This ring joins a five-finger robot hand to an arm's adapter. Heights are from its open end face; x runs across the palm, y toward the back.
- Adapter spigot: 38 mm across, 9 long, with four radial countersunk M3 screws at height 4.5, at 45 degrees to x and y.
- The hand's frame and the thumb's base stand at height 19.3. M3 screws from inside: (±9.7, 4.5), (±9.7, 11.5) for the frame; (2.8, -6.7), (9.3, -7.9) for the thumb's base. Pressed 2 mm dowels: (±5.5, 6.5) for the frame; (0.9, -10.9), (11.2, -4.1) for the thumb's base.
- Back cover: M2 screws from inside at (±15.7, 5).
- Covers start at height 18.3, 44 mm across outside and 40 inside.
- Cable gland M10 x 1 with 4 mm of thread, on +y at height 10.4; it must miss the spigot.
- Lined lead opening, 10 x 5 mm, at (0, 13).
- Load: 245 N along y at height 108.5.
- 1,200 a year.

Nearly every face is round about one axis, so I turn it from 6061-T6, then mill the flat and drill the holes.

The socket is 38 mm across and runs to 15.8 mm. That leaves 6.8 mm above the spigot for screw heads, under a deck 3.5 mm thick. The load puts 245 N × 89 mm = 21.9 N m on that deck.

The outside is 49 mm, so the wall is 5.5 mm and holds the 6.3 mm countersinks. A flat 23 mm from the axis leaves a 4 mm wall for the gland: its thread ends level with the bore, so the spigot just passes.

Above the screws the outside blends down to 43.6 mm, close to the covers' edge. The last millimetre steps in to 37.6 mm and stands inside them.

The part in CadQuery (millimetres):

```python
"""Wrist collar."""

import math
import cadquery as cq

FAR = 150  # longer than any piece
CLEAR = {1.6: 1.8, 2: 2.2, 3: 3.2}
LEAD_IN = 0.3
COLLAR_D, COLLAR_BAND, COLLAR_BLEND, NECK_D, NECK_Z = 49, 9.5, 12, 43.6, 18.3
SOCKET_D, ROOM_Z, DECK_D, DECK_Z = 38, 15.8, 37.6, 19.3
RADIAL_Z, RADIAL_SINK = 4.5, 6.3
GLAND_Z = 10.4
GLAND_FLAT = 23
GLAND_THREAD = 10
FOOT_SCREWS = [(x, y) for x in (-9.7, 9.7) for y in (4.5, 11.5)]
FOOT_DOWELS = [(-5.5, 6.5), (5.5, 6.5)]
SUPPLY_Y = 13
COVER_SCREWS = [(-15.7, 5), (15.7, 5)]
PIN_D = 2
PIN_TIGHT = 0.02
LEAD_WINDOW = (10, 5)
SWING_AT = (17, -20.7, 34)
SWING_TILT = 12
WORM_TURN = -10
LEG_SCREWS, LEG_DOWELS = [(-15.8, 8), (-9.2, 8)], [(-17, 3.6), (-8, 12)]
SWING = cq.Location(SWING_AT) * cq.Location((0, 0, 0), (1, 0, 0), SWING_TILT)
BASE = SWING * cq.Location((0, 0, 0), (0, 0, 1), WORM_TURN)


def spot(frame, x, y, z):
    return cq.Vector(*(frame * cq.Location((x, y, z))).toTuple()[0])


def polar(r, angle):
    return r * math.cos(math.radians(angle)), r * math.sin(math.radians(angle))


def on_deck(points):
    """Where these points of the thumb base's leg meet the collar's deck."""
    up = spot(BASE, 0, 0, 1) - spot(BASE, 0, 0, 0)
    feet = [p + up * ((DECK_Z - p.z) / up.z) for p in (spot(BASE, x, y, 0) for x, y in points)]
    return [(p.x, p.y) for p in feet]


COLLAR_SCREWS, DECK_DOWELS = [*FOOT_SCREWS, *on_deck(LEG_SCREWS)], [*FOOT_DOWELS, *on_deck(LEG_DOWELS)]


def collar_profile():
    blend, corner = (COLLAR_D / 2, COLLAR_BAND + 2), (SOCKET_D / 2, ROOM_Z)
    points = [(SOCKET_D / 2 + 0.5, 0), (COLLAR_D / 2 - 0.5, 0), (COLLAR_D / 2, 0.5), blend, (NECK_D / 2, NECK_Z), (DECK_D / 2, NECK_Z),
              (DECK_D / 2, DECK_Z), (0, DECK_Z), (0, ROOM_Z), corner, (SOCKET_D / 2, 0.5)]
    return (
        cq.Sketch()
        .polygon([*points, points[0]])
        .vertices(cq.selectors.NearestToPointSelector((*blend, 0)))
        .fillet(COLLAR_BLEND)
        .reset()
        .vertices(cq.selectors.NearestToPointSelector((*corner, 0)))
        .fillet(0.4)
        .reset()
    )


collar = cq.Workplane("XZ").placeSketch(collar_profile()).revolve(360, (0, 0, 0), (0, 1, 0))

# flat for the cable gland
collar = collar.cut(
    cq.Workplane("XY").box(2 * FAR, FAR, FAR, centered=(True, False, False)).translate((0, GLAND_FLAT, 2))
)

# radial screws
for a in (45, 135, 225, 315):
    side = cq.Plane(origin=(*polar(COLLAR_D / 2, a), RADIAL_Z), xDir=(0, 0, 1), normal=(*polar(1, a), 0))
    collar = (
        collar.copyWorkplane(cq.Workplane(side))
        .pushPoints([(0, 0)])
        .cskHole(CLEAR[3], RADIAL_SINK, 90, depth=6.5)
    )

# screws, dowels and lead window in the deck
collar = (
    collar.copyWorkplane(cq.Workplane("XY", origin=(0, 0, DECK_Z)))
    .pushPoints(COLLAR_SCREWS)
    .hole(CLEAR[3], 4)
    .pushPoints(COVER_SCREWS)
    .hole(CLEAR[2], 4)
    .pushPoints(DECK_DOWELS)
    .cskHole(PIN_D - PIN_TIGHT, PIN_D + 2 * LEAD_IN, 90, depth=4.5)
    .pushPoints([(0, SUPPLY_Y)])
    .slot2D(*LEAD_WINDOW)
    .cutThruAll()
)

# cable gland
collar = (
    collar.copyWorkplane(cq.Workplane("ZX", origin=(0, GLAND_FLAT, GLAND_Z)))
    .pushPoints([(0, 0)])
    .hole(GLAND_THREAD, 7)
)

result = collar
```
